Wanted: the closed end of a 10 mm bore air cylinder, which also stops the piston on its inward stroke. 10,000 a year, 7 bar, indoors.

Take the body's rear face as datum, its centre as origin, seen from outside. Going inward, the body has an 11 mm seat, 4.8 mm deep. Air enters that seat through a 1.2 mm hole centred 4 mm in, which must stay open. The seal is a 9 x 1 mm O-ring.

The piston arrives with a rubber ring, 9 mm outside and 4.8 mm inside, that meets the stop 3.2 mm in from the datum. A 5.6 mm metal collar stands 0.6 mm beyond the ring and must touch nothing, even with the ring crushed by 1 mm. Peak force is 900 N.

M3 x 8 cap screws sit at (9, 4) and (−9, −4), 5.2 mm into the body. A 3 mm dowel at (8.5, −3.5) stands 2.5 mm proud. The body's outline, 24 x 14 mm, rests on a plate that the cover must clear.

Closing, sealing and stopping can all be done by one spigot, so cover and spigot are a single A380 die casting with the spigot and joint face turned in one chucking.

The spigot is 10.96 mm across and ends 3.2 mm in, just short of the air hole's edge at 3.4 mm. Its O-ring groove is 9.4 mm across, which leaves 0.8 mm for a 1 mm cord: 20% squeeze.

The nose is the stop. A 6 mm room, 2.2 mm deep, is bored in its middle. The collar needs 0.6 + 1 = 1.6 mm, so no metal meets. Below that room a drafted 5 mm core keeps the casting from being thick at its centre.

Outside, the block is 6 mm thick and set back 0.2 mm a side from the body. Notches 3.2 mm deep take the screw heads and leave 2.8 mm beneath them. The dowel's hole, 0.1 mm loose, and the spigot, 0.04 mm loose in its seat, hold the turn to about 0.4°, so the corners stay clear of the plate.

The model, in build123d:

```python
"""Rear cover. Closes the bore with a spigot, whose nose is the inner stop."""

import math
from build123d import *

M3_CLEAR = 3.4  # ISO 273 medium
DRILL_POINT = 140
PILOT_PLAY = 0.04
DOWEL_PLAY = 0.1
EDGE_BREAK = 0.2
LEAD_IN = 0.3
BODY_W = 24
BODY_H = 14
SEAT_D = 11
SCREW_Y, SCREW_Z = 9, 4
DOWEL_D = 3
DOWEL_AT = (8.5, -3.5)  # in a corner without a screw
SCREW_HOLES = [(side * SCREW_Y, side * SCREW_Z) for side in (1, -1)]  # seen from outside
COVER_T = 6
SET_BACK = 0.2  # a side, so that only the body touches the machine
COVER_W, COVER_H = BODY_W - 2 * SET_BACK, BODY_H - 2 * SET_BACK
COVER_DRAFT = 2
COVER_EDGE = 0.4
NOTCH_DEPTH = 3.2
NOTCH_R = 3.5  # walls stand so far from the screw
CORE_DRAFT, CORE_TIP = 3, 0.8
POCKET_D, POCKET_DEPTH = 4, 3.5  # core in the full corner opposite the dowel
POCKET_AT = (-DOWEL_AT[0], -DOWEL_AT[1])
DOWEL_ROOM_DEPTH, JIG_DRILL_POINT = 3, 118
HOLLOW_D, HOLLOW_DEPTH = 5, 6.5  # core in the rear cover's spigot
COLLAR_ROOM_D, COLLAR_ROOM_DEPTH = 6, 2.2  # its mouth is bored to take the piston's collar, with the bumper crushed
SPIGOT_D = SEAT_D - PILOT_PLAY
SPIGOT_L = 3.2
RING_AT = 1.7
RING_GROOVE_D, RING_GROOVE_W = 9.4, 1.4


def tan(degrees):
    return math.tan(math.radians(degrees))


def point_length(d, angle=DRILL_POINT):
    """Length of a drill's point."""
    return d / 2 / tan(angle / 2)


def half_section(points):
    """Sketch through (radius, z) points, to revolve about Z."""
    with BuildSketch(Plane.XZ) as section:
        with BuildLine():
            Polyline(*points, close=True)
        make_face()
    return section.sketch


def cored_hole(d, depth, lead=0):
    """The room of a drafted core with a rounded tip: d across at z = 0, from -lead to depth."""
    with BuildPart() as core:
        with BuildSketch(Plane.XY.offset(-lead)):
            Circle(d / 2 + lead * tan(CORE_DRAFT))
        extrude(amount=lead + depth, taper=CORE_DRAFT)
        fillet(core.faces().sort_by(Axis.Z)[-1].edges(), CORE_TIP)
    return core.part


def spigot_outline():
    """(radius, depth) along a spigot: pilot, O-ring groove, land with its lead-in."""
    r = SPIGOT_D / 2
    near, far = RING_AT - RING_GROOVE_W / 2, RING_AT + RING_GROOVE_W / 2
    return [(r, 0), (r, near), (RING_GROOVE_D / 2, near), (RING_GROOVE_D / 2, far), (r, far), (r, SPIGOT_L - LEAD_IN), (r - LEAD_IN, SPIGOT_L)]


def dowel_room():
    """The room of the drilled hole in a cover that takes the dowel, from z = 0 up."""
    d = DOWEL_D + DOWEL_PLAY
    with BuildPart() as room:
        revolve(half_section([
            (0, 0), (d / 2 + LEAD_IN, 0), (d / 2, LEAD_IN), (d / 2, DOWEL_ROOM_DEPTH), (0, DOWEL_ROOM_DEPTH + point_length(d, JIG_DRILL_POINT))]), Axis.Z)
    return room.part


def cover_blank():
    """The cover without its spigot and screw holes: a drafted block with two screw notches, a core and the dowel's hole. The joint face is z = 0."""
    pocket, dowel_hole = cored_hole(POCKET_D, POCKET_DEPTH), dowel_room()
    with BuildPart() as blank:
        with BuildSketch():
            Rectangle(COVER_W, COVER_H)
        extrude(amount=COVER_T, taper=COVER_DRAFT)
        with BuildSketch(Plane.XY.offset(COVER_T - NOTCH_DEPTH)):
            with Locations(*[(y + math.copysign(NOTCH_R, y), z + math.copysign(NOTCH_R, z)) for y, z in SCREW_HOLES]):
                RectangleRounded(4 * NOTCH_R, 4 * NOTCH_R, NOTCH_R)
        extrude(amount=NOTCH_DEPTH, taper=-COVER_DRAFT, mode=Mode.SUBTRACT)
        rims = blank.faces().sort_by(Axis.Z)[-1].edges()
        corners = [e for e in blank.edges().filter_by(GeomType.LINE) if abs(e.tangent_at().Z) > 0.9
                   and (abs(e.center().X) > COVER_W / 2 - 1 or abs(e.center().Y) > COVER_H / 2 - 1)]
        fillet(rims + corners, COVER_EDGE)
        with Locations(POCKET_AT):
            add(pocket, mode=Mode.SUBTRACT)
        with Locations(DOWEL_AT):
            add(dowel_hole, mode=Mode.SUBTRACT)
    return blank.part


def collar_room_outline():
    """(radius, depth) from the rear spigot's nose inward."""
    r = COLLAR_ROOM_D / 2
    return [(r + EDGE_BREAK, 0), (r, EDGE_BREAK), (r, COLLAR_ROOM_DEPTH)]


blank, hollow = cover_blank(), cored_hole(HOLLOW_D, HOLLOW_DEPTH)
with BuildPart() as cover:
    add(blank)
    revolve(half_section([
        (0, 0), *[(r, -depth) for r, depth in spigot_outline()],
        *[(r, depth - SPIGOT_L) for r, depth in collar_room_outline()], (0, COLLAR_ROOM_DEPTH - SPIGOT_L)]), Axis.Z)
    with Locations((0, 0, -SPIGOT_L)):
        add(hollow, mode=Mode.SUBTRACT)
    with Locations(*SCREW_HOLES):
        Hole(M3_CLEAR / 2)

result = cover.part
```
